- Closes the bottom of a caster's swivel: it holds the bearings on the fixed stem and backs up a friction brake against flutter.
- Datum: the lower face of the lower bearing's inner ring, 10 mm bore, about 13.8 mm outside. The stem ends 0.5 mm above it, tapped M6, 12 mm deep.
- The turning leg's underside lies 4 mm below the datum, with a 19 mm mouth.
- Against that underside lies a nylon washer, 24 by 13 by 2.5 mm. Below it comes a wave spring: 20 mm outside, 15.2 mm bore, 35 N at a height of 2.7 mm.
- Load: the spring, plus about 10 N of caster when the rover is lifted.
- Tyres pass about 20 mm from the axis.
- Eight per year.

Three jobs give three diameters, all turned about one axis from aluminium bar.

The nose is 12.8 mm. It passes the washer's 13 mm bore and presses on the inner ring alone, so the leg stays free to turn. As the stem ends 0.5 mm higher, the screw clamps the bearing and not the stem's end.

Next comes a 14.8 mm step, 2 mm long, that centres the wave spring.

The flange sits 4 + 2.5 + 2.7 = 9.2 mm below the datum, which presses the spring to its 35 N height with no adjusting. At 24 mm across and 5 mm thick it backs the whole spring, and leaves about 8 mm to the tyres.

The M6 screw is countersunk, so nothing hangs below. The spring and the caster load the cap with only some 45 N; the screw's own pull is far greater. Tightened to 4 N m, it clamps with about 4 / (0.2 × 0.006) = 3300 N. Between the chamfers of the ring and the nose, from 10.6 to 12 mm across, some 25 mm² bear on each other, so the nose takes about 130 MPa. Aluminium 6061-T6 yields at about 240 MPa, so it holds, but the screw must be tightened to 4 N m and no more.

CAD program (CadQuery, mm):

```python
"""Stem cap. Clamps the swivel bearings to the stem, and seats and centres the wave spring under the friction washer; z = 0 is its nose."""

import cadquery as cq

CLEAR = {2.5: 2.9, 3: 3.4, 4: 4.5, 5: 5.5, 6: 6.6}
SUNK = {4: 8.96, 5: 11.2, 6: 13.44}  # ISO 10642 heads
LEG_SHOULDER = 4
NYLON_T = 2.5
STEM_CAP_T = 5
WAVE_SPRING = (20, 15.2, 2.7)  # outside, bore and working height; 6.3 high when free, so 35 N and 0.09 N m of drag
STEM_CAP_NOSE = LEG_SHOULDER + NYLON_T + WAVE_SPRING[2]

low, pilot, step = -STEM_CAP_NOSE - STEM_CAP_T, WAVE_SPRING[1] - 0.4, 2 - STEM_CAP_NOSE
cap = (
    cq.Workplane("XY", origin=(0, 0, low))
    .circle(24 / 2).extrude(STEM_CAP_T)
    .faces("<Z").edges().chamfer(1)
    .faces(">Z").workplane().circle(pilot / 2).extrude(step + STEM_CAP_NOSE)
    .faces(">Z").edges().chamfer(0.4)
    .faces(">Z").workplane().circle(12.8 / 2).extrude(-step)
    .faces(">Z").edges().chamfer(0.4)
    .faces("<Z").workplane().cskHole(CLEAR[6], SUNK[6], 90)
)

result = cap
```
